Two opposed springs hold a tip-stripping sleeve in mid-travel, and this part links them to it through a 2.9 mm hole in a 2 mm wall. With the wall's rear face as zero and the sleeve at rest, the sleeve's boss starts at +14.5 mm, with an M2 thread 4 mm deep; a spring seat with an M2 thread 4.8 mm deep screws on from behind and must end at −3 mm. Each spring is 3.9 mm outside, 3.3 mm inside and 8.5 mm long at rest, one on each side of the wall in a 4.6 mm pocket, the front pocket opening at +11 mm. The travel is 3 mm each way under less than 2 N, the sleeve must unscrew from the front, and we build 800 a year.

With under 2 N to carry, handling and fit decide this part. I turn it in stainless 303 from both ends of 4 mm bright bar, and a short length of bar stays untouched as the collar.

The collar runs from +10.5 to +14.5 mm. Its rear face seats the front spring 8.5 mm from the wall, and its front face meets the sleeve's boss. Its last 3 mm have flats 3 mm across. At rest they stand just outside the pocket, so a thin spanner can turn the rod out of the sleeve.

The 2.5 mm shank has 0.4 mm of play in the wall and fits inside the springs. It ends in a shoulder at −3 mm, which sets the rear spring seat's place. Both M2 studs are 3.6 mm long, short enough not to bottom, and a relief 1.5 mm across at each root lets the shoulders close.

CAD program (FreeCAD, mm):

```python
"""Ejector rod.

z runs toward the sleeve from the rear shoulder, which lies 3 mm behind the wall's rear face.
The places in y count from another datum, on which that face is at 52.
"""

import FreeCAD as App
import Part
from FreeCAD import Vector

sleeve_back, sleeve_on = 3, 3  # the sleeve's travel from rest: back, as a seated tip presses it, and on toward the tip
body_length = 63
lead_in = 0.3
ejector_web_y = (52, 54)
nozzle_collar_length = 5
sleeve_y = body_length + nozzle_collar_length + sleeve_back
boss_back = 4.5
ejector_spring = (0.3, 3.9, 8, 14, 8.5)  # the pair presses on a seated tip with 1.1 N
ejector_rod_d, ejector_collar_d, ejector_flats = 2.5, 4, (3, 3)  # flats: across, length
ejector_thread_d, ejector_stud, ejector_relief = 2, 3.6, (1.5, 0.8)
ejector_rod_y = ejector_web_y[0] - sleeve_on  # the shoulder for the rear spring seat
ejector_collar = (ejector_web_y[1] + ejector_spring[4] - ejector_rod_y, sleeve_y - boss_back - ejector_rod_y)


def half_section(*corners):
    """The face of a round piece about z, through (radius, z) corners."""
    points = [Vector(radius, 0, z) for radius, z in corners]
    return Part.Face(Part.makePolygon(points + points[:1]))


def block(xs, ys, zs):
    """A box between the given faces."""
    return Part.makeBox(abs(xs[1] - xs[0]), abs(ys[1] - ys[0]), abs(zs[1] - zs[0]), Vector(min(xs), min(ys), min(zs)))


r, collar_r, stud_r, (collar_from, collar_to) = ejector_rod_d / 2, ejector_collar_d / 2, ejector_thread_d / 2, ejector_collar
relief_r, relief_length = ejector_relief[0] / 2, ejector_relief[1]
end = collar_to + ejector_stud
rod = half_section((0, -ejector_stud), (stud_r - lead_in, -ejector_stud), (stud_r, lead_in - ejector_stud),
                   (stud_r, -relief_length), (relief_r, -relief_length), (relief_r, 0), (r, 0),
                   (r, collar_from), (collar_r, collar_from), (collar_r, collar_to), (relief_r, collar_to),
                   (relief_r, collar_to + relief_length), (stud_r, collar_to + relief_length),
                   (stud_r, end - lead_in), (stud_r - lead_in, end), (0, end)).revolve(Vector(0, 0, 0), Vector(0, 0, 1), 360)
for side in (-1, 1):
    rod = rod.cut(block((-collar_r, collar_r), (side * ejector_flats[0] / 2, side * ejector_collar_d), (collar_to - ejector_flats[1], end)))

result = rod
Part.show(result)
```
